Radar brackets on a farm drone are clamped to a horizontal tube of the landing gear. The part wanted is the loose half of that clamp; two hold each bracket.

Take the tube's axis as datum.
- The tube is 18 mm in diameter and must not be drilled here.
- The bracket holds the other half of the tube. Its two screw bosses stand 14 mm to either side of the axis, and their faces end 0.5 mm short of it. They take 2.9 x 13 mm tapping screws.
- A bracket with its radars weighs up to 0.4 kg. A landing at three times its weight puts 6 N and 0.3 N m about the tube on each clamp.
- Rain and fertiliser dust.
- 12,000 a year.

Friction must hold 0.3 N m on a 9 mm radius. With a coefficient of 0.2 and the tube gripped from two sides, that takes 0.3 / (2 x 0.2 x 0.009) = 83 N, which two small screws give easily.

The cap is a half ring with 2.6 mm of wall over the tube, on a foot 8 mm wide and 37 mm long. Its face also stops 0.5 mm short of the axis. The 1 mm left between the halves means that the screws squeeze the tube and not the plastic faces.

Glass-filled nylon creeps little under a standing clamp load. Everything opens along one direction, so a two-plate mould without slides makes it. The screw heads sit on the foot's flat top, just clear of the ring.

The part in FreeCAD (millimetres):

```python
"""Bracket cap."""

import math

import FreeCAD as App
import Part
from FreeCAD import Vector

DRAFT = 0.6
LEG_D = 18
TEE_GAP = 0.5
CAP_SCREW_Z = 14
BOTH = (1, -1)


def tan(angle):
    return math.tan(math.radians(angle))


def outline(x, y, radius, z):
    """A rounded rectangle reaching to x and y either side of the centre."""
    corners = [(x - radius, y - radius), (radius - x, y - radius),
               (radius - x, radius - y), (x - radius, radius - y)]
    arcs = []
    for i, (cx, cy) in enumerate(corners):
        circle = Part.Circle(Vector(cx, cy, z), Vector(0, 0, 1), radius)
        arcs.append(Part.ArcOfCircle(circle, i * math.pi / 2, (i + 1) * math.pi / 2))
    edges = []
    for arc, following in zip(arcs, arcs[1:] + arcs[:1]):
        edges.append(arc.toShape())
        edges.append(Part.makeLine(arc.EndPoint, following.StartPoint))
    return Part.Wire(edges)


def pad(x, y, start, end, draft, radius):
    """An outline extruded from start to end, narrowing by the draft."""
    inset = (end - start) * tan(draft)
    return Part.makeLoft([outline(x, y, radius, start),
                          outline(x - inset, y - inset, radius - inset, end)], True, True)


def hole(y, diameter, mouth, floor, draft):
    """A round hole along Z, narrowing from mouth to floor by the draft."""
    depth = abs(floor - mouth)
    direction = Vector(0, 0, 1 if floor > mouth else -1)
    return Part.makeCone(diameter / 2, diameter / 2 - depth * tan(draft), depth,
                         Vector(0, y, mouth), direction)


cap = pad(4, 18.5, TEE_GAP, 4, 1, 3)

# A (radius, height) profile revolved about the X axis
profile = [(0, -3.8), (11.6, -3.3), (11.6, 3.3), (0, 3.8), (0, -3.8)]
section = Part.Face(Part.makePolygon([Vector(h, r, 0) for r, h in profile]))
arch = section.revolve(Vector(0, 0, 0), Vector(1, 0, 0), 180)
arch = arch.cut(Part.makeBox(20, 40, TEE_GAP + 5, Vector(-10, -20, -5)))
cap = cap.fuse(arch).removeSplitter()

cap = cap.cut(Part.makeCylinder(LEG_D / 2, 10, Vector(-5, 0, 0), Vector(1, 0, 0)))
for side in BOTH:
    cap = cap.cut(hole(side * CAP_SCREW_Z, 3.2, 4, 0, DRAFT))
    cap = cap.cut(hole(side * CAP_SCREW_Z, 6, 4, 12, -1))

result = cap.removeSplitter()
Part.show(result)
```
